Each front wheel of a combat robot is held on its fixed axle by an M16 button screw, tightened to 120 N·m, about 37 kN. Between the screw's 28 mm head and the outer wheel bearing, 30 × 55 × 13 mm with an inner ring 38 mm across, something must clamp that ring without touching the turning outer ring or the seal. The axle's end stops 0.5 mm inside the ring's outer face, and the tyre's outer face lies 13 mm beyond it, which the 8.8 mm head should not pass. The floor throws metal chips at the wheels; two are needed a year.

The screw head is smaller than the bearing's 30 mm bore, so the washer has to carry the clamp load across the gap. That calls for 42CrMo4. At 4 mm thick it sees about 100 MPa in shear, and any more than 4.2 mm would push the head out past the tyre. Bending at the bore is the harder case, so the screw's torque is to be checked again after the first runs.

A step 38 mm across and 1 mm high presses on the inner ring alone, at about 125 MPa. Beyond it the washer widens to 48 mm and covers most of the bearing's seal with 1 mm of clearance, which keeps larger chips off.

The bore is 17 mm. The washer is turned on the end of a bar, parted off and faced.

CAD program (FreeCAD, mm):

```python
"""End washer."""

import FreeCAD as App
import Part
from FreeCAD import Vector

CLEAR = {3: 3.4, 4: 4.5, 5: 5.5, 6: 6.6, 8: 9, 10: 11, 12: 13, 16: 17}

AXLE_COLLAR_D = 38
END_WASHER_D, END_WASHER_T, END_WASHER_STEP = 48, 4, 1


def half_section(bore, collar, outside, step, top, edge):
    """Half section of the washer from its diameters and heights, with every outer corner chamfered."""
    b, c, r = bore / 2, collar / 2, outside / 2
    points = [
        (b + edge, 0),
        (c - edge, 0),
        (c, edge),
        (c, step),
        (r - edge, step),
        (r, step + edge),
        (r, top - edge),
        (r - edge, top),
        (b + edge, top),
        (b, top - edge),
        (b, edge),
        (b + edge, 0),
    ]
    return Part.Face(Part.makePolygon([Vector(x, 0, z) for x, z in points]))


section = half_section(CLEAR[16], AXLE_COLLAR_D, END_WASHER_D, END_WASHER_STEP, END_WASHER_T, 0.4)
washer = section.revolve(Vector(0, 0, 0), Vector(0, 0, 1), 360)

result = washer
Part.show(result)
```
